- Job: the upright pivot of a swinging link at the root of a drilling rig's booms and lift cylinders.
- The link is 140 high, with an 80 mm bronze bush. It swings up to about 50° each way on the pin.
- A fixed lug stands above it and another below, each 100 thick with an 80 mm bore. With 0.5 play at each side of the link, the stack is 341.
- The outer face of one lug has an M12 thread, 30 deep, 56 from the pivot's axis. A fitted bolt with a 13 mm shank goes with it.
- The pin must not turn in the lugs: at some pivots an angle sensor with an M12 × 15 stud sits on its end, on the axis.
- Worst load: 680 kN across the pin, from the link.
- It goes in from one side, sometimes from below, and must come out again underground.
- Wet rock dust; greased.
- 240 a year.

The pin must carry 680 kN in bending, stay put when fitted from below and give a sensor a fixed seat.

With the pressure spread evenly over link and lugs, the moment is 680 × (140 + 2 × 100 + 2)/8 = 29 kNm, or 580 MPa in a 79.92 mm pin. That is beyond structural steel, so it is 42CrMo4, which yields at about 650 MPa in this size when quenched and tempered. The flange calls for 140 bar, which yields at only about 550 MPa if it is hardened whole. So the pin is rough-turned first, with the shank near its size, then quenched and tempered, finish-turned and zinc plated.

A flange of 136 × 15 stops it at one lug. The 13 mm hole in the flange, 56 off the axis, takes the fitted bolt's shank, so the pin can neither turn nor drop. An M12 thread in the head, 25 deep, holds the sensor's stud, and takes a puller when the pin has to come out.

The far end runs 3 past the stack as a taper, which finds the next bore during fitting. The 0.08 taken off the diameter lets it slide in by hand.

The model, in OpenSCAD:

```openscad
// Pivot pin 80x341.

$fn = 180;

PIN_PLAY = 0.08;  // comes off the pin
LEAD_IN = 1;
FLANGE_T = 15;
FLANGE_RIM = 28;  // beyond the pin's radius
FLANGE_BOLT = 16;  // beyond the pin's radius
FITTED_D = 13;
eps = 0.01;

module flanged_pin(d, grip) {
    r = (d - PIN_PLAY) / 2;
    rim = d / 2 + FLANGE_RIM;

    difference() {
        rotate_extrude()
            polygon([
                [0, -grip - 3],
                [r - 3, -grip - 3],
                [r, -grip],
                [r, 0],
                [rim, 0],
                [rim, FLANGE_T - LEAD_IN],
                [rim - LEAD_IN, FLANGE_T],
                [0, FLANGE_T]
            ]);

        translate([-d / 2 - FLANGE_BOLT, 0, -eps])
            cylinder(d = FITTED_D, h = FLANGE_T + 2 * eps);

        // takes an angle sensor or a puller
        translate([0, 0, FLANGE_T - 25])
            cylinder(d = 12, h = 25 + eps);
    }
}

flanged_pin(80, 341);
```
